- Guides the lower end of a telescopic handle tube inside a truck's post.
- The tube is 22 mm outside. The post is 25 mm wide and 45 deep inside, as extruded, with the tube in its middle.
- A 4 mm pin, 40 long, crosses the tube front to rear at the shoe's mid-height.
- At full extension the shoe's top meets a stop that fills the rear of the post, from 12.5 to 22.5 mm behind the tube's axis.
- Worst load: 1.6 kN forward or rearward, with the handle fully out and pulled hard.
- It slides dry, by hand, in a dusty post.
- 2,000 a year.

Acetal slides on bare aluminium without grease, and 2,000 a year justify a simple two-part mould.

The load acts front to rear, so the material goes there. A thin ring holds the tube, and two ribs on each side carry a flat pad, 24.4 mm wide and 20 high. The pads have 0.3 mm of play to the wall, since the extruded inside varies. Evenly bedded, 1.6 kN gives about 3 MPa on a pad. The two ribs behind it, about 75 mm² together, bear 21 MPa. The pad itself is the weakest section: it overhangs the ribs by 5.2 mm and bends there at about 45 MPa, against a yield of about 65 for acetal. Solid blocks would sink as they cool.

The upright faces have draft from mid-height, so the mould parts there and the shoe works either way up.

The pin holes are drilled after moulding, through the pads. The gate sits where one of them goes, so the drill removes its scar from the sliding face.

The part in CadQuery (millimetres):

```python
"""Slide shoe."""

import cadquery as cq

THICK_WALL = 2.5  # the post's wall
UP_W = 30
UP_D = 50
DRAFT = 0.6
SLIDE_D = 22
SHOE_H, SHOE_PLAY = 20, 0.3
PIN_D = 4

INSIDE_W, INSIDE_D = UP_W - 2 * THICK_WALL, UP_D - 2 * THICK_WALL


def shoe_blank():
    """A ring on the tube's foot, with two ribs to each pad that slides in the post."""
    w, d = INSIDE_W / 2 - SHOE_PLAY, INSIDE_D / 2 - SHOE_PLAY
    h, r = SHOE_H / 2, SLIDE_D / 2
    pad = (
        cq.Workplane("XY", origin=(0, d - 1.25, 0))
        .placeSketch(cq.Sketch().rect(2 * w, 2.5).vertices().fillet(1))
        .extrude(h, both=True, taper=DRAFT)
    )
    for x in (-7, 5):
        rib = (
            cq.Workplane("XY")
            .center(x + 1, (8 + d - 1) / 2)
            .rect(2, d - 1 - 8)
            .extrude(h, both=True, taper=DRAFT)
        )
        pad = pad.union(rib)
    ring = (
        cq.Workplane("XZ")
        .polyline([(0, -h), (w - 0.12, -h), (w, 0), (w - 0.12, h), (0, h)])
        .close()
        .revolve(360, (0, 0), (0, 1))
    )
    bore = (
        cq.Workplane("XZ")
        .polyline([(0, -h), (r + 0.12, -h), (r, 0), (r + 0.12, h), (0, h)])
        .close()
        .revolve(360, (0, 0), (0, 1))
    )
    return pad.mirror("XZ", union=True).union(ring).cut(bore)


pin_holes = cq.Workplane("XZ").circle(PIN_D / 2).extrude(INSIDE_D / 2, both=True)

result = shoe_blank().cut(pin_holes)
```
